On a welding robot's lower arm, a hinged plastic holder grips a 28 mm cable conduit whose centre line must run 50 mm above the floor of a recess in the casting, while the holder's own ring sits only 20 mm above its foot. Something has to carry that foot, which is 14 mm wide, 6 mm thick and bored for M5, over an M5 thread 13 mm deep in the recess floor; allow 20 N of sideways pull at the conduit as the arm moves. There are two such places on each robot, so 600 are needed a year, in a shop with spatter and dust.

The gap to fill is 50 - 20 = 30 mm, and one long screw can clamp holder and spacer together. That makes the piece a plain tube, turned from 12 mm aluminium bar and parted off at 30 mm.

The 5.5 mm bore clears the M5 screw. An M5 × 45 passes 6 mm of foot and 30 mm of post, and leaves 9 mm in the casting's thread.

Twelve millimetres outside stays within the 14 mm foot. The 20 N pull at 50 mm gives 1 N m, or about 6 MPa in the tube. The screw loads it more, but even 5 kN, beyond what the plastic foot can take, would be about 67 MPa on the end faces, which 6061-T6 bears.

Both outer edges have a 0.4 mm chamfer. The piece has no right or wrong end.

The model, in CadQuery:

```python
"""Holder post."""

import cadquery as cq

CLEAR = {3: 3.4, 4: 4.5, 5: 5.5, 6: 6.6, 8: 9, 10: 11, 14: 15.5, 16: 18}

POST_D = 12
POST_L = 30

result = (
    cq.Workplane("XY")
    .circle(POST_D / 2)
    .extrude(POST_L)
    .edges("%CIRCLE")
    .chamfer(0.4)
    .faces(">Z")
    .workplane(origin=(0, 0, POST_L))
    .hole(CLEAR[5])
)
```
